- Keeps the outer ring of a motor's front bearing in its housing when the shaft is pushed inward with 120 N.
- Datum: the bearing's rear face, z = 0, rearward positive, on the shaft axis.
- Outer ring: 47 mm outside, flat from 41.5 mm outward; the seal inside that lies 0.3 mm lower.
- The housing's hub face lies at z = −0.25. It has three M4 threads on a 57 mm circle, at 90°, 210° and 330°.
- A 26 mm shaft collar turns in the middle.
- Live coil ends begin at z = 5, their lacing at z = 4.75. Aramid paper 0.25 mm thick is glued to the keeper's rear face, so keeper and screws may not stand beyond z = 4.5.
- The room round it is 76.4 mm across, 75.9 mm inside its paper lining.
- 3,000 a year, too few for a die of its own.

With only 5 mm before live copper, raised screw heads would come too near it. The keeper is a flat ring thick enough to sink them: 3.42 mm of S355, which leaves about 1.6 mm to the coils, 0.25 mm of it paper. The countersinks are 2.2 mm deep, so 1.2 mm of plate remains under each head.

It is laser-cut, drilled and countersunk in a jig, and zinc plated.

The 38 mm bore overlaps the whole flat of the bearing ring. It also reaches over the seal, which lies lower and is not touched, and stays 6 mm clear of the collar all round.

The ring itself is only 54 mm across. Three ears of 6 mm radius carry the screws and reach 69 mm, inside the room. Since the bearing stands 0.25 mm above the hub, the plate presses on the ring first. The ears hang free over that gap, so the screws are tightened to only 0.6 N m, about 750 N each, and held by thread lock; the 2 to 3 N m usual for M4 would bend the plate.

The part in FreeCAD (millimetres):

```python
"""Bearing keeper."""

import math
import FreeCAD as App
import Part
from FreeCAD import Vector

KEEPER_T, KEEPER_OD, KEEPER_ID, KEEPER_EAR_R = 3.42, 54, 38, 6
KEEPER_CIRCLE, KEEPER_SCREWS, KEEPER_TURN = 57, 3, 90
KEEPER_HOLE_D = 4.5
KEEPER_SINK_D = 8.96


def polar(radius, degrees):
    return Vector(radius * math.cos(math.radians(degrees)), radius * math.sin(math.radians(degrees)), 0)


KEEPER_HOLES = [polar(KEEPER_CIRCLE / 2, KEEPER_TURN + 360 / KEEPER_SCREWS * k) for k in range(KEEPER_SCREWS)]


def eared_ring(outer, inner, ears, ear_r, fillet_r=3):
    def fillet_arc(centre, start, end):
        to_middle = (start + end) * 0.5 - centre
        to_middle.normalize()
        return Part.Arc(start, centre + to_middle * fillet_r, end).toShape()

    ring_r = outer / 2
    edges = []
    for ear in ears:
        angle = math.degrees(math.atan2(ear.y, ear.x))
        # each fillet centre is ring_r + fillet_r from the origin and ear_r + fillet_r from the ear
        reach = ring_r + fillet_r
        swing = math.degrees(math.acos(
            (reach**2 + ear.Length**2 - (ear_r + fillet_r)**2) / (2 * reach * ear.Length)))
        c1, c2 = polar(reach, angle - swing), polar(reach, angle + swing)
        ring1, ring2 = polar(ring_r, angle - swing), polar(ring_r, angle + swing)
        ear1 = ear + (c1 - ear) * (ear_r / (ear_r + fillet_r))
        ear2 = ear + (c2 - ear) * (ear_r / (ear_r + fillet_r))
        half_pitch = 180 / len(ears)
        next_ring1 = polar(ring_r, angle + 2 * half_pitch - swing)
        edges += [
            fillet_arc(c1, ring1, ear1),
            Part.Arc(ear1, polar(ear.Length + ear_r, angle), ear2).toShape(),
            fillet_arc(c2, ear2, ring2),
            Part.Arc(ring2, polar(ring_r, angle + half_pitch), next_ring1).toShape(),
        ]
    bore = Part.Wire([Part.makeCircle(inner / 2)])
    return Part.Face([Part.Wire(edges), bore], "Part::FaceMakerBullseye")


keeper = eared_ring(KEEPER_OD, KEEPER_ID, KEEPER_HOLES, KEEPER_EAR_R).extrude(Vector(0, 0, KEEPER_T))
sink_depth = (KEEPER_SINK_D - KEEPER_HOLE_D) / 2  # 90 degree countersink
for hole in KEEPER_HOLES:
    drill = Part.makeCylinder(KEEPER_HOLE_D / 2, KEEPER_T + 2, hole - Vector(0, 0, 1))
    sink = Part.makeCone(KEEPER_HOLE_D / 2, KEEPER_SINK_D / 2, sink_depth,
                         hole + Vector(0, 0, KEEPER_T - sink_depth))
    keeper = keeper.cut(drill).cut(sink)

result = keeper
Part.show(result)
```
